Two magnetic catches hold a pair of cabinet doors shut, and something has to carry them at the right height under the rail above the doors.

Datum: x = 0 where the doors meet, y = 0 at their front face, z = 0 at the rail's underside. The rail runs back to y = 45. The doors are 18 mm thick and their top edges are at z = -2.5. Each has a strike plate on its back, 12 mm high, which must lie wholly on the door and level with the middle of its catch.

The catches are 13 mm high and 40 long, centred at x = ±45, with bodies starting at y = 20. Each is held from below by two 2.9 x 25 mm screws, 30 mm apart at y = 26.1, through ears 3 mm thick. The screws should reach at least 10 mm into the rail. Each magnet pulls with 20 N.

Stay between x = ±330 and clear of the closing doors. We need 1,500 a year, as cheap as possible.

Fixed straight to the rail, a catch would have its middle at z = -6.5. The 12 mm strike would then reach up to z = -0.5, which is 2 mm above the door's top edge. A 10 mm thick block lowers the catch, so that the strike's upper edge is at z = -10.5, 8 mm below the top of the door.

More thickness would cost screw length. Here the 25 mm screws pass 3 mm of ear and 10 of block, and 12 mm is left for the rail. Four plain 3.4 mm holes let each screw clamp catch and block together against the rail.

One block serves both catches, which keeps them in line. It is 150 mm long, 10 mm beyond the outer ears, and 24 mm deep, from y = 20 to 44. That clears the shut doors by 2 mm and stays under the rail.

With only 20 N on each catch, a crosscut length of planed pine is enough, with four bores and no other machining.

The model, in CadQuery:

```python
"""Catch block. Here z = 0 is its underside, which is at z = -10 from the rail; x and y are as in the brief."""

import cadquery as cq

DOOR_T = 18
CATCH_X = 45
CATCH_W = 13
CATCH_SLOTS = 30
POLE_OUT = 0.8
STRIKE_T = 1.2
BLOCK_L, BLOCK_W, BLOCK_T = 150, 24, 10
CATCH_Y = DOOR_T + STRIKE_T
CATCH_SCREW_Y = CATCH_Y + (CATCH_W + POLE_OUT) / 2
CATCH_SCREW_XS = [s * CATCH_X + k * CATCH_SLOTS / 2 for s in (1, -1) for k in (1, -1)]
CATCH_SCREW = (2.9, 25)
CLEAR = {4: 4.5, 3.5: 3.9, 3: 3.4, 2.9: 3.4}

result = (
    cq.Workplane("XY")
    .box(BLOCK_L, BLOCK_W, BLOCK_T, centered=(True, False, False))
    .translate((0, CATCH_Y + POLE_OUT, 0))
    .cut(
        cq.Workplane("XY")
        .pushPoints([(x, CATCH_SCREW_Y) for x in CATCH_SCREW_XS])
        .circle(CLEAR[CATCH_SCREW[0]] / 2)
        .extrude(BLOCK_T)
    )
)
```
